Under a robot vacuum's brushes, four thin bridges keep cords and rug fringes out while the brushes still reach the floor. Each spans the mouth of a hinged plastic frame.

- The mouth is 77 mm long from front to rear.
- The frame's front and rear bars lie between 4.5 and 6.5 mm above the floor. Each has holes for the bridge, 85 mm apart. They are 1.35 mm wide, and lengthened by 0.9 mm toward the mouth to clear the bridge's bends.
- The brushes have grooves at each bridge. The beater's groove ends 4.5 mm above the floor; nothing may touch it.
- Stay at least 2 mm above the floor.
- A cord that pushes up with 1 N at mid-span must not press the bridge into the beater.
- It slides over wet and gritty floors for years, and must not work loose or scratch.
- 1.2 million a year, fitted by hand with simple tools.

Only 2.5 mm of height is usable under the beater, and the bridge has to be stiff, smooth and rustproof. Round stainless wire of 1.2 mm does it. It runs from 2.6 to 3.8 mm above the floor, which leaves 0.7 mm to the beater's groove.

Under bare bars, only chance friction keeps the whole wire from sliding up 0.7 mm: its holes are 0.15 mm wider than the wire, and the folds hold it only downward. Once there it touches the beater's groove, and the cord bends it further in. So the frame's designer is asked for a pad under the bar at each hole, for the wire to bear on: 0.7 mm high, as wide as the wire, and 2.4 mm long, from the hole to the edge of the mouth.

With 1 N at mid-span the wire then bends by F L³ / 48 E I = 77³ / (48 × 193,000 × 0.102) = 0.48 mm between the pads, even if it is free to turn on them. That leaves 0.22 mm to the beater's groove. The model below has only the wire, not the frame with its holes and pads. The grip of the folds is still to be tested.

The wire is bent from coil as a simple staple with its legs 85 mm apart. It is pushed through the frame from below, and then both ends are folded inward over the bars. That needs no screws or glue, and the cut ends lie on top, away from the floor. All bends have a 1.5 mm radius at the wire's centre, and fringes slide over them.

The model, in CadQuery:

```python
"""Guard wire. As it is when its ends have been folded over the guard's bars."""

import cadquery as cq

WIRE_D = 1.2
WIRE_Z = 3.2  # the wire's top bears on the pads under the frame's bars
WIRE_ENDS = (-16, 69)
GUARD_TOP = 6.5
WIRE_BEND = 1.5
WIRE_FOLD = 3.5
WIRE_TOP = GUARD_TOP + WIRE_D / 2

d = WIRE_D
r = WIRE_BEND

path = (
    cq.Workplane("YZ")
    .moveTo(WIRE_ENDS[0] + WIRE_FOLD, WIRE_TOP)
    .lineTo(WIRE_ENDS[0] + r, WIRE_TOP)
    .tangentArcPoint((-r, -r))
    .lineTo(WIRE_ENDS[0], WIRE_Z + r)
    .tangentArcPoint((r, -r))
    .lineTo(WIRE_ENDS[1] - r, WIRE_Z)
    .tangentArcPoint((r, r))
    .lineTo(WIRE_ENDS[1], WIRE_TOP - r)
    .tangentArcPoint((-r, r))
    .lineTo(WIRE_ENDS[1] - WIRE_FOLD, WIRE_TOP)
    .wire()
)

wire = (
    cq.Workplane("XZ", origin=(0, WIRE_ENDS[0] + WIRE_FOLD, WIRE_TOP))
    .circle(d / 2)
    .sweep(path)
)

result = wire
```
